We want a grapple's pivot pins to turn with their jaw, so that they wear in the bushes and not in the jaw plates. Each pin's head lies on the outside of a jaw plate. It is 35 mm across and 5 mm thick, with one flat, 21 mm long, 14 mm from the pin's axis. Your part sits on the jaw plate and blocks that flat.

One dry pair of bushes can drag the pin round with about 64 N·m. The pin must still slide out for service. On one jaw, two pins stand 78 mm apart with their stops facing each other. Nothing should stand higher than the pin's head. Three per grapple, 600 a year, outdoors.

The drag pushes one end of the head's flat against the stop: 64 N·m ÷ 10.5 mm = 6.1 kN. The stop needs a straight face longer than that flat, and enough weld elsewhere to hold it.

A small triangle does this. It is 26 mm wide at the foot and 13 mm high before its corners are rounded. The foot faces the pin, 14.3 mm from its axis, so 0.3 mm of gap lets the pin slide out. The two slanted sides give about 16 mm of weld each, clear of the pin. With a 3 mm throat that is 6.1 kN ÷ 96 mm² = 64 MPa of direct stress. The push lies off centre and adds twist, so the weld is still to be tested.

It is laser cut from 5 mm S355, as thick as the head, so it covers the whole flat without standing proud. The tip ends 27 mm from the axis, which leaves over 20 mm between two facing stops.

The part in build123d (millimetres):

```python
"""Pin stop. Lies against the flat of a pin's head; the origin is on the pin's axis."""

from build123d import *

EDGE = 0.5  # broken edges
LEAD = 1  # radius of the tip
HEAD_FLAT = 14
STOP_W, STOP_H, STOP_T, STOP_GAP = 26, 13, 5, 0.3


def outline(corners, arcs=()):
    """A face through corners (x, y, corner radius); arcs gives the radius of the side that starts at a corner."""
    with BuildSketch() as sketch:
        with BuildLine():
            for k, (start, end) in enumerate(zip(corners, corners[1:] + corners[:1])):
                if k in arcs:
                    RadiusArc(start[:2], end[:2], arcs[k])
                else:
                    Line(start[:2], end[:2])
        make_face()
        for x, y, radius in corners:
            if radius:
                fillet(sketch.vertices().sort_by_distance((x, y, 0))[0], radius)
    return sketch.sketch


foot = HEAD_FLAT + STOP_GAP
with BuildPart() as stop:
    extrude(outline([(foot, -STOP_W / 2, EDGE), (foot + STOP_H, 0, LEAD), (foot, STOP_W / 2, EDGE)]), STOP_T, dir=(0, 0, 1))

result = stop.part
```
